Fine dust must stay out of a small ball carriage and grease must stay in. Design the wiper that lies on the outer face of each end cap. Depths start at that face; heights count from the bed and widths from the rail's mid-plane.

The rail is 9 x 6.5 mm with 0.5 mm top chamfers. Each side has a groove for 2 mm balls centred at 4.9 out, 4.5 high, and at its root a channel 0.7 wide that ends at 3.35 out. The cap is 19.6 wide, from 2 to 9.7 high; a table passes at 10. It offers bosses 2.4 wide and 0.8 tall at 5 out, 8.2 high, under screw heads 2.8 wide, and holes 0.9 wide, 1.6 deep at 8.1 out, 5.6 high. Grease enters through a 1.2 mm hole at the middle, 8.2 high.

The whole carriage, with two wipers, may need 0.5 N to push. Stay within 3 mm of depth. Up to 80 °C, 2 m/s; 400,000 a year.

Nitrile rubber resists grease and 80 °C, and compression moulding forms a thin lip in one piece with its body.

The push limit governs the lip. It is 0.23 mm thick (0.25 mm measured square to the rail), slants out by 0.7 mm and is set 0.12 mm tight, so it bends and touches the rail with its edge only. It follows the rail's top, sides and ball grooves. The narrow channel needs a rubber nib of its own. One that cleared the channel by 0.1 mm would not do: on the rail the bent lip lifts it by 0.12 mm, which leaves 0.22 mm open at the root, and fine dust passes the gaps there and at the sides. So the nib fills the channel, 0.05 mm tight at the root and sides. It is 0.8 mm wide, with a round end like the channel's root, and reaches 0.1 + 0.12 + 0.05 = 0.27 mm further in than a clear one, to 3.18 mm from the mid-plane. It is only 0.1 mm thick, to spare the push and to bend before it props the lip off the groove. Squeezed by an eighth, rubber of 5 N/mm² presses with 0.6 N/mm² on some 1.6 mm of edge, or 0.1 N a nib. With grease (friction 0.3) the four nibs of a carriage add about 0.12 N. That leaves 0.38 N for the lips and balls, which the first wipers must prove on a carriage. As so thin a nib is fragile, the carriage must slide on from a dummy rail with the same channels, held against the rail's end.

The body is 1 mm thick. Over the 0.8 mm bosses this lets the screw heads squeeze it by a fifth while they clamp on the cap. The screws hold only the top, so each leg has a peg, 1 mm wide and 1 mm long. It is pressed into the 0.9 mm hole, which is deep enough to leave room for the displaced rubber.

The top ends at 9.8 mm, 0.2 mm below the table. A shallow notch runs down to the grease hole. Small pips and dimples mark the legs.

The part in CadQuery (millimetres):

```python
"""End seal. x = 0 lies against the cap."""

from math import sqrt
import cadquery as cq

RAIL_W, RAIL_H, RAIL_CHAMFER = 9, 6.5, 0.5
CHANNEL_W, CHANNEL_ROOT_Y = 0.7, 3.35  # the channel at the root of each ball groove
BALL_D, BALL_Y, BALL_Z = 2, 4.9, 4.5  # the balls are graded in micrometres to take up the play
BLOCK_BOTTOM = 2
CAP_W = 19.6
CAP_BOTTOM = BLOCK_BOTTOM
RAIL_GAP = 0.2
INNER_RAIL_GAP = 0.25
BOSS_D = 2.4
OIL_D, OIL_Z = 1.2, 8.2
SEAL_T, SEAL_TOP, SEAL_CORNER_R, SEAL_EDGE_R = 1, 9.8, 0.5, 0.2
LIP_T, LIP_H, LIP_SQUEEZE = 0.25, 0.7, 0.12  # a thin, slanted lip that bends and touches the rail with its edge only
SEAL_THROAT = (0, INNER_RAIL_GAP), (SEAL_T, RAIL_GAP), (SEAL_T + LIP_H, -LIP_SQUEEZE)
NIB_L, NIB_T, NIB_SQUEEZE = 1.1, 0.1, 0.05  # fills the rail's channel, also when the bent lip lifts it
PEG_D = 1
PEG_L = 1
PEG_HOLE_D = 0.9
NOTCH_W, NOTCH_DEPTH = 1.8, 0.4
PIP_D, PIP_H, PIP_TAPER, PIP_SPAN, PIP_Z = 1, 0.7, 10, 16.2, 5.6
DIMPLE_D, DIMPLE_DEPTH, DIMPLE_SPAN = 0.8, 0.3, 12.8
SCREW_SPAN = 10
SCREW_Z = OIL_Z


def pair(span, height):
    """Two places of a cross-section, one on each side of the rail."""
    return [(-span / 2, height), (span / 2, height)]


def rail_opening(x, gap):
    """The rail's outline at x, wider by a gap, with a tongue in each raceway."""
    side, top = RAIL_W / 2 + gap, RAIL_H + gap
    corner = RAIL_CHAMFER + (2 - sqrt(2)) * gap
    tongue_r = BALL_D / 2 - gap
    tip = BALL_Y - tongue_r
    rise = sqrt(tongue_r**2 - (BALL_Y - side) ** 2)
    return (
        cq.Workplane("YZ", origin=(x, 0, 0))
        .moveTo(-side, 0)
        .lineTo(side, 0)
        .lineTo(side, BALL_Z - rise)
        .threePointArc((tip, BALL_Z), (side, BALL_Z + rise))
        .lineTo(side, top - corner)
        .lineTo(side - corner, top)
        .lineTo(corner - side, top)
        .lineTo(-side, top - corner)
        .lineTo(-side, BALL_Z + rise)
        .threePointArc((-tip, BALL_Z), (-side, BALL_Z - rise))
        .close()
        .val()
    )


def throat(*stations):
    """The rail's outline lofted through stations (x, gap); it narrows away from the cap."""
    return cq.Solid.makeLoft([rail_opening(x, gap) for x, gap in stations], True)


front = cq.Plane.YZ(origin=(SEAL_T, 0, 0))
seal = (
    cq.Workplane("XY", origin=(0, 0, CAP_BOTTOM))
    .box(SEAL_T, CAP_W, SEAL_TOP - CAP_BOTTOM, centered=(False, True, False))
    .edges("|X")
    .fillet(SEAL_CORNER_R)
    .faces(">X")
    .edges()
    .fillet(SEAL_EDGE_R)
)

# The lip, and a nib on each of its tongues
below = cq.Workplane("XY").box(4 * SEAL_T + 4 * LIP_H, 2 * CAP_W, CAP_BOTTOM, centered=(True, True, False))
nibs = (
    cq.Workplane("YZ", origin=(SEAL_T + LIP_H, 0, 0))
    .pushPoints(pair(2 * (CHANNEL_ROOT_Y - LIP_SQUEEZE - NIB_SQUEEZE) + NIB_L, BALL_Z))
    .slot2D(NIB_L, CHANNEL_W + 2 * NIB_SQUEEZE)
    .extrude(-NIB_T)
)
seal = (
    seal.union(throat(*[(x, gap + LIP_T) for x, gap in SEAL_THROAT[1:]]))
    .cut(throat(*SEAL_THROAT).cut(*nibs.vals()))  # leaves the nibs standing, flush with the lip's outside
    .cut(below)
)

notch = (
    cq.Workplane(front)
    .center(0, SEAL_TOP)
    .slot2D(2 * (SEAL_TOP - OIL_Z) + NOTCH_W, NOTCH_W, 90)
    .extrude(-NOTCH_DEPTH)
)
oil_hole = cq.Workplane(front).center(0, OIL_Z).circle(OIL_D / 2).extrude(-SEAL_T)
screw_holes = cq.Workplane(front).pushPoints(pair(SCREW_SPAN, SCREW_Z)).circle(BOSS_D / 2).extrude(-SEAL_T)
dimples = cq.Workplane(front).pushPoints(pair(DIMPLE_SPAN, PIP_Z)).circle(DIMPLE_D / 2).extrude(-DIMPLE_DEPTH)
seal = seal.cut(notch).cut(oil_hole).cut(screw_holes).cut(dimples)

pips = cq.Workplane(front).pushPoints(pair(PIP_SPAN, PIP_Z)).circle(PIP_D / 2).extrude(PIP_H, taper=PIP_TAPER)
pegs = (
    cq.Workplane("YZ")
    .pushPoints(pair(PIP_SPAN, PIP_Z))
    .circle(PEG_D / 2)
    .extrude(-PEG_L)
)
seal = seal.union(pips).union(pegs).faces("<X").edges().chamfer(PEG_D - PEG_HOLE_D)

result = seal
```
